Between the two walls of a robot's chest frame, this piece holds the rotary actuator that swings an arm. Datum: the centre of the actuator's mounting face, on its fore-and-aft middle.
- Actuator: a body 64 mm square, lying inboard of the face, with its valve underneath. A 54 mm spigot, 2 mm high, and M6 threads on a square of ±25 mm face outboard. Its 50 mm output flange turns outboard of the spigot.
- The arm's bracket turns with that flange and begins 11 mm outboard.
- Chest walls: inner faces 52 mm in front and behind, with 5.5 mm holes 33 mm inboard, 20 mm above and below the axis.
- Loads: 216 N m about the actuator's axis. With a loaded arm held out sideways, 215 N m about the fore-and-aft axis at the wall screws.
- Four a year.

The actuator has to sit between the walls while its torque goes into them, so the mount is a bow: a plate across the actuator's face, and two arms that run inboard to feet on the walls. It is milled from one block of 7075, since screws at the corners would sit where it bends most.

The plate is 9 mm thick, which leaves 2 mm to the turning bracket. The M6 heads are sunk 6.2 mm so that nothing stands proud. One 54 mm bore centres the spigot and lets the output flange turn.

The arms pass the 64 mm body with 5 to 8 mm on each side. The feet are 12 mm thick and tapped M5 right through, so the screws go in from outside the walls. The sideways load puts 215 / 0.04 / 2 = 2.7 kN across each screw. Friction alone doesn't hold that: an M5 of grade 12.9 clamps with about 12 kN, which at a friction of 0.15 holds 1.8 kN, so the feet would slip within the walls' 5.5 mm holes. So each foot has two hardened dowels, 5 mm thick and 18 mm long, in line with the screws and 10 mm above and below the axis. Each then takes 215 / 0.02 / 2 = 5.4 kN, which presses on the 6 mm wall with 180 MPa, well below the yield of 7075. Their holes are drilled and reamed from outside, through wall and foot together, with the mount screwed in place but its actuator still out; each mount then stays with its own shoulder. The walls' designer is asked for 4 mm pilot holes at these places, to guide the drill. Toward the walls the piece tapers in height, which saves weight.

The model, in CadQuery:

```python
"""Shoulder mount. Holds the pitch actuator between the chest's bulkheads.

The origin is the shoulder's centre, 59 mm outboard of the actuator's mounting face; x points outboard, y rearward, z up.
"""

import cadquery as cq

SHOULDER = (256, 0, 1342)  # pitch, roll and twist axes cross here
CLEAR = 6.6  # M6, ISO 273, medium
HEAD = 10  # M6, ISO 4762
LEAD = 0.4  # lead-in chamfer of seats, spigots and pins
SNUG = 0.02  # interference of small dowels

# the vane actuator
HALF = 32  # of the square case
BOLT = 25  # the four corner screws lie this far from both middle planes
M = 6
FLANGE = 50
PILOT = FLANGE + 4

MOUNT = 9
FLANGE_FACE = 11
BULKHEAD = 52
MOUNT_SCREWS = [(164 - SHOULDER[0], z) for z in (-20, 20)]
MOUNT_DOWELS = [(164 - SHOULDER[0], z) for z in (-10, 10)]  # they take the sideways load, which the screws' friction can't hold
PITCH_FLANGE = -48

face, screw = PITCH_FLANGE - FLANGE_FACE, MOUNT_SCREWS[-1][0]
half = [(face + MOUNT, 40, 5), (face - 14, BULKHEAD, 8), (screw - 8, BULKHEAD, 0), (screw - 8, 40, 0), (face - 12, 40, 8), (face, 37, 4.5)]

# plate and side walls, with rounded corners
body = (
    cq.Workplane("XY")
    .polyline([(x, y) for x, y, _ in half] + [(x, -y) for x, y, _ in reversed(half)])
    .close()
    .extrude(HALF, both=True)
)
for x, _, r in half:
    if r:
        body = body.edges("|Z").filter(lambda e: abs(e.Center().x - x) < 0.01).fillet(r)

# the walls narrow toward the bulkheads
envelope = (
    cq.Workplane("YZ", origin=(-120, 0, 0))
    .polyline([
        (32, -32), (BULKHEAD + 1, -26), (BULKHEAD + 1, 26), (32, 32),
        (-32, 32), (-BULKHEAD - 1, 26), (-BULKHEAD - 1, -26), (-32, -32),
    ])
    .close()
    .extrude(120)
)
body = body.intersect(envelope)

# pilot bore and four sunk screws in the plate that carries the actuator
plate = cq.Workplane("YZ", origin=(face + MOUNT, 0, 0))
body = (
    body.copyWorkplane(plate)
    .hole(PILOT, MOUNT)
    .edges(cq.selectors.NearestToPointSelector((face, 0, 0)))
    .chamfer(LEAD)
)
body = (
    body.copyWorkplane(plate)
    .rarray(2 * BOLT, 2 * BOLT, 2, 2)
    .cboreHole(CLEAR, HEAD + 1, M + 0.2, MOUNT)
)

# screws and dowels through both side walls
side = cq.Workplane("XZ", origin=(0, -BULKHEAD, 0))
body = body.copyWorkplane(side).pushPoints(MOUNT_SCREWS).hole(5, 2 * BULKHEAD)
body = body.copyWorkplane(side).pushPoints(MOUNT_DOWELS).hole(5 - SNUG, 2 * BULKHEAD)  # drilled and reamed through the wall, at assembly

result = body
```
